Along each side of a griddle, a rail joined to the inside of the side panel carries the worktop above and the ends of two cross rails that hold the hot plate. Measure x inward from the panel's inner face, y from the middle of the unit and z from the bench. The worktop's underside is at z 313, with M5 studs pointing down at x 16.5, y ±315; their nuts are put on from below with a socket. The cross rails' feet rest at z 212 and are held from below by M5 screws at x 16.5, y ±251. The worst foot brings 300 N down. A drain sump comes within 32 mm of the panel, and the free length between front post and rear flange runs from y -340 to 384. It is warm and damp inside. We need 600 a year, and left and right should be the same part.

Two levels have to be carried from one wall, so a channel does it in one piece: 2 mm 304, laser-cut with two bends, 103 mm high from z 210 to 313. Its web lies flat on the panel for spot welds.

The flanges are 29.5 mm wide and stay clear of the sump. The top one has 8 mm holes for the worktop's studs. Straight below each, the bottom flange has a 14 mm hole, so a socket on an extension reaches the nut. The cross rails' screws get 6.5 mm holes.

The bottom flange is the weak place. 300 N at the screw acts 14.5 mm from the web, 4,350 N·mm. Spread over about 57 mm of flange that is some 115 MPa, against a yield of about 210.

The rail is 670 long and symmetrical about its middle, so turned half round it fits the other side.

The model, in CadQuery:

```python
"""Side rail, in its place on the right. Here x runs outward from the middle of the unit, and the panel's inner face is at x 423.5."""

import cadquery as cq

W = 850
H = 315
T, T2 = 1.5, 2  # sheet of the panels; of worktop, rails and tray
INNER = W / 2 - T
RAIL_Z, RAIL_L, RAIL_FLANGE, RAIL_X = 210, 670, 29.5, 407  # side rails and their holes
TOP_STUD_Y, SOCKET_HOLE = 315, 14  # the worktop's studs, and a way for the socket under each
CROSS_Y = 220
CROSS_FOOT = 31
STUD_HOLE, M5_HOLE = 8, 6.5  # wide, to take up what bends and welds stray


def pins(d, points, z, length):
    """Cutters for holes through a sheet."""
    return cq.Workplane("XY", origin=(0, 0, z)).pushPoints(points).circle(d / 2).extrude(length)


tip, top = INNER - RAIL_FLANGE, H - T2
bend = 2 * T2  # outside radius; the inside radius is T2

rail = (
    cq.Workplane("XZ", origin=(0, RAIL_L / 2, 0))
    .moveTo(tip, RAIL_Z)
    .lineTo(INNER - bend, RAIL_Z)
    .tangentArcPoint((bend, bend))
    .lineTo(INNER, top - bend)
    .tangentArcPoint((-bend, bend))
    .lineTo(tip, top)
    .lineTo(tip, top - T2)
    .lineTo(INNER - bend, top - T2)
    .tangentArcPoint((T2, -T2))
    .lineTo(INNER - T2, RAIL_Z + bend)
    .tangentArcPoint((-T2, -T2))
    .lineTo(tip, RAIL_Z + T2)
    .close()
    .extrude(RAIL_L)
    .cut(pins(STUD_HOLE, [(RAIL_X, j * TOP_STUD_Y) for j in (-1, 1)], top, -T2))
    .cut(pins(SOCKET_HOLE, [(RAIL_X, j * TOP_STUD_Y) for j in (-1, 1)], RAIL_Z, T2))
    .cut(pins(M5_HOLE, [(RAIL_X, j * (CROSS_Y + CROSS_FOOT)) for j in (-1, 1)], RAIL_Z, T2))
)

result = rail
```
